A vacuum furnace's chamber stands on a square frame of 88.9 mm tubes, 1,090 mm outside. This part closes the frame's top and carries the chamber. Positions are in mm from the frame's middle, x to the right, y to the rear.

- Two upright supports stand on it, 770 wide and 19 thick, their front faces at y = −505 and 295. The rear one presses with 10 kN.
- Four pairs of copper links pass down through it, within x = ±150 and y = −435 to 155. Each pair carries 1,360 A at 60 Hz, out and back.
- Two hoses pass at (−290, 415), in a grommet for a 60 mm hole.
- M6 screws hold a valve block at (450, 60) and (450, 250), and a terminal box at (170, 329) and (170, 529).
- Two water manifolds, 51 × 460, lie along y at x = −448 and −510, centred on y = 295.
- Its edges are within reach.
- 12 a year.

The frame needs a flat top that the supports and manifolds can be welded to, so I cut one plate of S235 by laser. At 1,080 mm square it leaves 5 mm on each side for the weld to the tubes.

The rear support sets the thickness. It ends 456 − 385 = 71 mm short of the side tubes, and the plate must bridge that. Half the load bends a strip about 160 mm wide, held at both edges, with 5,000 × 71 / 2 = 178 N·m. That is 165 MPa in 6.35 mm plate. In 4.76 mm it would be 294 MPa, above the steel's yield of 235.

All links share one window, 360 × 650 mm, with 30 mm to spare round them. With a hole for each, the steel between a pair would close an iron ring round each current and heat up.

The M6 holes are tapped in the plate itself. The outer edges are broken by 0.25 mm before painting.

The model, in CadQuery:

```python
"""Deck. Its origin is the frame's middle, on the plate's underside; the y of each place below counts from 605 mm farther forward, and PED_Y takes that off."""

import cadquery as cq

T6 = 6.35
EDGE_BREAK = 0.25  # cut edges that a hand meets are brushed off so far
PED_W = 1090
PED_FRONT = 60
PED_Y = PED_FRONT + PED_W / 2
DECK_WINDOW = (360, 140, 790)  # width, from y, to y
GROMMET_HOLE = 60
DECK_HOSES = (-290, 1020)
AIR_BLOCK = (450, 760)
AIR_BLOCK_SCREWS = 190
FINE_PITCH = 5.2
TERMINAL_BOX_WALL = 6
BOX_EAR = 20
BOX_GROUP = {"Deck box": 5}  # terminals to each gland
DECK_BOX_AT = (170, 1034)
BOX_TERMINALS = {  # from the front
    "Deck box": {"clamped": ["+24V", "CLAMPED_3"], "released": ["+24V", "RELEASED_3"], "buttons": ["+24V", "CLAMP_KEY", "RELEASE_KEY"], "air valves": ["RELEASE", "CLAMP", "MAIN", "ROUGHING", "FORELINE", "0V"],
                 "holding": ["HOLDING", "0V"], "water": ["+24V", "WATER"]}}
SIDES = (-1, 1)


def holes(d, at):
    return cq.Workplane("XY").pushPoints(at).circle(d / 2).extrude(T6)


def box_length(name):
    return len(BOX_TERMINALS[name]) * BOX_GROUP[name] * FINE_PITCH + 4 * TERMINAL_BOX_WALL


def box_screws(name):
    return [(s * (box_length(name) + BOX_EAR) / 2, 0) for s in SIDES]


wide, near, far = DECK_WINDOW
window = (
    cq.Workplane("XY", origin=(0, (near + far) / 2 - PED_Y, 0))
    .box(wide, far - near, T6, centered=(True, True, False))
    .edges("|Z").fillet(20)
)

deck = (
    cq.Workplane("XY")
    .box(PED_W - 10, PED_W - 10, T6, centered=(True, True, False))
    .edges("|Z").fillet(6)
    .faces("|Z").edges().chamfer(EDGE_BREAK)
    .cut(window)
    .cut(holes(6, [(AIR_BLOCK[0], AIR_BLOCK[1] + s * AIR_BLOCK_SCREWS / 2 - PED_Y) for s in SIDES]))
    .cut(holes(6, [(DECK_BOX_AT[0], DECK_BOX_AT[1] + y - PED_Y) for y, _ in box_screws("Deck box")]))
    .cut(holes(GROMMET_HOLE, [(DECK_HOSES[0], DECK_HOSES[1] - PED_Y)]))
)

result = deck
```
